On the tail of an air cylinder's rod, one piece must clamp the piston and carry the magnet that works the position switches. Distances run backwards from the piston's rear face.

- Rod: male M4 × 0.7 from 0 to 4.3 mm, with incomplete thread in the first 0.5 mm.
- Piston: has an O-ring recess 5.8 mm across at its rear face, which must be covered.
- Magnet: bonded ring 11.5 × 8 × 2.5 mm, brittle, glued on; clamping must not squeeze it, nor may its field be shorted.
- Bore: everything passes through 12 mm.
- Rear stop: a pad 7 mm across, met at 4.5 mm with knocks of up to 1,400 N.
- Tightening: 1.8 N m, from behind, with a socket. It must stay tight.
- Needed: 5,000 a year.

The piece is a nut with a hub. Hexagon bar, 10 mm across flats, gives the socket its grip without milling. Its corners measure 11.55 mm and pass the 12 mm bore; the next size, 11 mm, would not. Brass C360 turns and taps cleanly and leaves the magnetic field alone.

The hub is 7.8 mm across, so the magnet slips on with room for glue. It is 2.6 mm long against the magnet's 2.5 mm. The hub's face therefore meets the piston, covers the O-ring recess and takes the clamping force, while the magnet stays free.

A relief 4.5 mm wide and 0.5 mm deep clears the incomplete thread. Behind it the M4 thread runs to the rear face, which is 4.5 mm from the piston and lands on the pad. The rod ends 0.2 mm inside that face. The hexagon is 1.9 mm thick, with its rear corners chamfered like a nut's. Thread locker keeps the joint from working loose.

The part in build123d (millimetres):

```python
"""Magnet holder. Hexagon nut, set with thread locker, that clamps the piston and carries the magnet on its hub. The hub's face, which meets the piston, is at z = 0, and backwards is -z."""

import math
from build123d import *

STROKE = 25
LEAD_IN = 0.3
EDGE_BREAK = 0.1
BODY_L = 48
SEAT_DEPTH = 5.4
STOP_DEPTH = 7.5
PAD_H = 0.3
TAIL_M = 4
PISTON_L = 5.3
MAGNET_ID = 8
MAGNET_T = 2.5
HUB_D, HUB_L = MAGNET_ID - 0.2, MAGNET_T + 0.1  # the magnet is glued on, and the holder never squeezes it
HOLDER_AF = 10  # for a 10 mm socket; tightened twice to 1.8 N m, which beds the piston on the rod's cone and clamps with 2000 N against the end knock
HOLDER_RELIEF_D, HOLDER_RELIEF_L = 4.5, 0.5  # clears the run-out of the rod's thread
PISTON_AT = STOP_DEPTH + STROKE
HOLDER_AT = PISTON_AT + PISTON_L
HOLDER_L = BODY_L - SEAT_DEPTH - PAD_H - HOLDER_AT
HANGING = (Align.CENTER, Align.CENTER, Align.MAX)


def cone_length(large, small, half_angle):
    """The length of a cone between two diameters."""
    return (large - small) / 2 / math.tan(math.radians(half_angle))


def rim(part, diameter, z):
    """The circular edges of that diameter at that height."""
    return part.edges().filter_by(GeomType.CIRCLE).filter_by(lambda e: abs(2 * e.radius - diameter) < 1e-3 and abs(e.arc_center.Z - z) < 1e-3)


corners = HOLDER_AF / math.cos(math.radians(30))
with BuildPart() as holder:
    with BuildSketch(Plane.XY.offset(-HUB_L)):
        RegularPolygon(HOLDER_AF / 2, 6, major_radius=False)
    extrude(amount=HUB_L - HOLDER_L)
    with BuildSketch(Plane.XZ):  # the corners are chamfered at 30 degrees, as on a nut
        Polygon((HOLDER_AF / 2, -HOLDER_L), (corners / 2, -HOLDER_L), (corners / 2, cone_length(corners, HOLDER_AF, 60) - HOLDER_L), align=None)
    revolve(axis=Axis.Z, mode=Mode.SUBTRACT)
    Cylinder(HUB_D / 2, HUB_L, align=HANGING)
    CounterBoreHole(TAIL_M / 2, HOLDER_RELIEF_D / 2, HOLDER_RELIEF_L)
    chamfer(rim(holder, HUB_D, 0), LEAD_IN)
    chamfer(rim(holder, TAIL_M, -HOLDER_L), EDGE_BREAK)

result = holder.part
```
